A motor's cable box stands on a flat milled panel, and this piece seals the joint. The origin is the middle of its four screws, and y points to the rear.

- The box's rim rests metal to metal on the panel. Inside it is a recess 43.7 x 52.2 mm and 1.2 deep, with corner radius 3.2, centred at y = −5.
- The box's wall covers the outer 2.7 of that recess. Solid posts fill the corners, from 13.7 outward in x and y.
- M3 screws pass through the posts at (±17.45, ±17.45).
- Keep clear: a lead window 26 x 24 at the origin, and an earth terminal 9.5 across at (0, −21.5).
- IP65, with the panel at about 100 °C.
- 3,000 a year.

Because the rim stops on metal, the recess alone sets the squeeze. Nitrile sheet 1.5 thick in a depth of 1.2 is pressed by 20%, however hard the screws are pulled.

The outline is 43.5 x 52.0, which leaves 0.1 all round so that the gasket drops in without buckling. Its sides and ends are 3.1 wide: they cover the wall's 2.7 and reach slightly inside.

The opening is a cross. One arm is 37.3 x 25.9 and frees the lead window. The other is 25.9 wide and runs forward to y = −27.9, past the earth terminal. What remains in the corners lies under the box's posts, where it is pressed as well. Holes of 3.2 close round the M3 screws, so water that follows a thread meets rubber.

It is a flat shape cut on a steel-rule die. Nitrile is near its limit at 100 °C, so the panel's temperature is to be checked by test.

The model, in FreeCAD:

```python
"""Box gasket."""

import FreeCAD as App
import Part
from FreeCAD import Vector

BOX_W = 45.5
BOX_FRONT = 32
BOX_REAR = 22
BOX_WALL = 3.6
BOX_RIM = 0.9
REBATE_R = 3.2
BOX_GASKET_T = 1.5
POWER_HOLES = 34.9


def square_of(side):
    return [(sx * side / 2, sy * side / 2) for sx, sy in ((1, 1), (-1, 1), (-1, -1), (1, -1))]


def rounded_plate(width, length, radius, y=0):
    plate = Part.makeBox(width, length, BOX_GASKET_T, Vector(-width / 2, y - length / 2, 0))
    upright = [e for e in plate.Edges if e.BoundBox.ZLength > BOX_GASKET_T / 2]
    return plate.makeFillet(radius, upright)


def rebate_plate(play=0):
    return rounded_plate(
        BOX_W - 2 * (BOX_RIM + play),
        BOX_FRONT + BOX_REAR - 2 * (BOX_RIM + play),
        REBATE_R - play,
        (BOX_REAR - BOX_FRONT) / 2,
    )


gasket = rebate_plate(0.1)
gasket = gasket.cut(
    rounded_plate(POWER_HOLES - 9, BOX_FRONT + BOX_REAR - 2 * BOX_WALL - 1, 2.5, (BOX_REAR - BOX_FRONT) / 2)
)
gasket = gasket.cut(rounded_plate(BOX_W - 2 * BOX_WALL - 1, POWER_HOLES - 9, 2.5))
for x, y in square_of(POWER_HOLES):
    gasket = gasket.cut(Part.makeCylinder(3.2 / 2, BOX_GASKET_T, Vector(x, y, 0)))

result = gasket.removeSplitter()
Part.show(result)
```
